Between an underwater gripper's drive mount and its front bearing piece, whose end shoulders are 106 mm apart, a sealed housing must enclose the moving rod at 3.5 MPa; the yearly need is 150. Both neighbours are 32 mm outside and enter it with a 27.15 mm pilot 7.5 mm long, then a 25.8 mm spigot with a 23 × 2 mm O-ring that starts 9.6 mm from the rear shoulder and 14.3 mm from the front one; each pilot has two opposed M3 threads 5 mm from its shoulder, one on top and one underneath. The gripper's load of 50 N hangs 183 mm ahead of the rear shoulder, and the drive pushes or pulls up to 550 N along the axis.

A plain tube does this job. Drawn 6061-T6, 32 mm outside, runs flush with both neighbours and needs no turning there. Its bore does need machining: as drawn it may be a few tenths of a millimetre out and scored lengthwise, and the spigots have only 0.2 mm of play. So the tube is bought with a 4 mm wall and bored through to 26 H8, smooth enough for the O-rings. It is anodised for the sea.

The 3 mm wall sees 3.5 × 16/3 = 19 MPa from pressure. Bending at the rear screw holes is 50 × 178 = 8,900 N mm on about 1,200 mm³, or 7 MPa, so the wall has plenty in hand for knocks.

Both ends are bored to 27.3 mm over 7.5 mm. That fits the pilots, and an O-ring 27 mm across when free slides past the screw holes without being cut. A short cone then squeezes it into the 26 mm bore. The holes lie outside the seals, so the screws need no sealing of their own. They are countersunk, which keeps the outside smooth.

The model, in OpenSCAD:

```openscad
// Gripper neck. z points forward and y up; the rear shoulder lies at z = -132, the front one at z = -26.

$fn = 96;

eps = 0.6;

barrel_d = 32;
barrel_bore = 26;
barrel_front = -26;
collar_front = -132;
// from each tube's ends; the O-rings pass the screws' holes unsqueezed
barrel_screw_in = 5;
barrel_relief_d = 27.3;
barrel_relief_l = 7.5;

edge = 0.4;
clear_d = 3.4;  // M3
sink_d = 6.72;  // ISO 10642, M3
screw_depth = 3.5;


// Clearance hole for a countersunk screw, from z = 0 upwards.
module passing(d, depth, sink) {
    cylinder(d = d, h = depth);
    translate([0, 0, -eps])
        cylinder(r1 = sink / 2 + eps, r2 = d / 2, h = (sink - d) / 2 + eps);
}

// Places a hole that runs toward the z axis.
module radial(r, degrees, z) {
    rotate([0, 0, degrees])
        translate([r, 0, z])
            rotate([0, -90, 0])
                children();
}

module gripper_tube(back, front) {
    outer = [
        [barrel_d - 2 * edge, back],
        [barrel_d, back + edge],
        [barrel_d, front - edge],
        [barrel_d - 2 * edge, front]
    ];
    mouth = [
        [barrel_relief_d + 0.8, 0],
        [barrel_relief_d, 0.5],
        [barrel_relief_d, barrel_relief_l],
        [barrel_bore, barrel_relief_l + 1.8]
    ];
    section = concat(
        outer,
        [for (p = mouth) [p[0], front - p[1]]],
        [for (i = [3:-1:0]) [mouth[i][0], back + mouth[i][1]]]
    );
    rotate_extrude()
        polygon([for (p = section) [p[0] / 2, p[1]]]);
}

module gripper_tube_holes(back, front) {
    for (z = [back + barrel_screw_in, front - barrel_screw_in], a = [90, 270])
        radial(barrel_d / 2, a, z)
            passing(clear_d, screw_depth, sink_d);
}

module gripper_neck() {
    difference() {
        gripper_tube(collar_front, barrel_front);
        gripper_tube_holes(collar_front, barrel_front);
    }
}

gripper_neck();
```
